Owners clean out the hydraulic tank themselves, through an opening in its top, and this part closes it. From the opening's centre, the hole is 140 mm across and 160 mm along, with 20 mm corner radii, in a 6 mm steel top. The top has six M6 threads, at 82 mm either side and at -86, 0 and +86 mm along. A 2 mm nitrile gasket goes between and is squeezed to 1.6 mm. The top's nearest edge is 120 mm from the centre across, and a breather cap begins 128 mm away along. The tank is vented, so the cover sees only splashing oil from inside and hose water from outside. Two hundred a year.

Nothing presses on this cover but its own screws, so a flat laser-cut plate is enough. I use 5 mm S235.

It overlaps the opening by 24 mm all round, which makes it 188 × 208 mm with 14 mm corners. That is room for the gasket on both sides of an M6 screw and stays clear of the tank's edge and the breather. Six of its eight 6.6 mm holes match the top's threads, and the other two are for a middle screw at each end.

Along the sides the screws are 86 mm apart. Across the two ends the corner screws are 164 mm apart, and with none between, the plate's stiffness alone would squeeze the gasket there. At about 4 MPa for the rubber, squeezing its 24 mm width by a fifth takes 19 N per mm of length. Under that load even half the cover, 104 mm wide, would bow 0.8 mm over the 164 mm, twice the 0.4 mm squeeze. Most of the squeeze would be lost there, and hose water could get past into the oil. So each end has its middle screw, at 0 across and -92 and +92 mm along. That halves the span and cuts the bow to 0.05 mm. I ask the gasket's designer for the same two 6.6 mm holes, and the top's designer for two more M6 threads there. The hose test should still look midway between the screws first. There are no folds or ribs, so the plate lies flat and wipes clean.

The model, in CadQuery:

```python
"""Tank cover."""

import cadquery as cq

CLEAR = {3: 3.2, 4: 4.5, 5: 5.5, 6: 6.6, 8: 9, 10: 11, 12: 13.5, 16: 17.5}
CLEANOUT = (140, 160)
CLEANOUT_RIM = 24
CLEANOUT_T = 5
CLEANOUT_SCREWS = [(x, y) for x in (-82, 82) for y in (-86, 0, 86)] + [(0, -92), (0, 92)]  # the last two keep the gasket squeezed across the ends

t = CLEANOUT_T

result = (
    cq.Workplane("XY")
    .box(*[size + 2 * CLEANOUT_RIM for size in CLEANOUT], t, centered=(True, True, False))
    .edges("|Z")
    .fillet(14)
    .faces(">Z")
    .workplane(origin=(0, 0, t))
    .pushPoints(CLEANOUT_SCREWS)
    .hole(CLEAR[6])
)
```
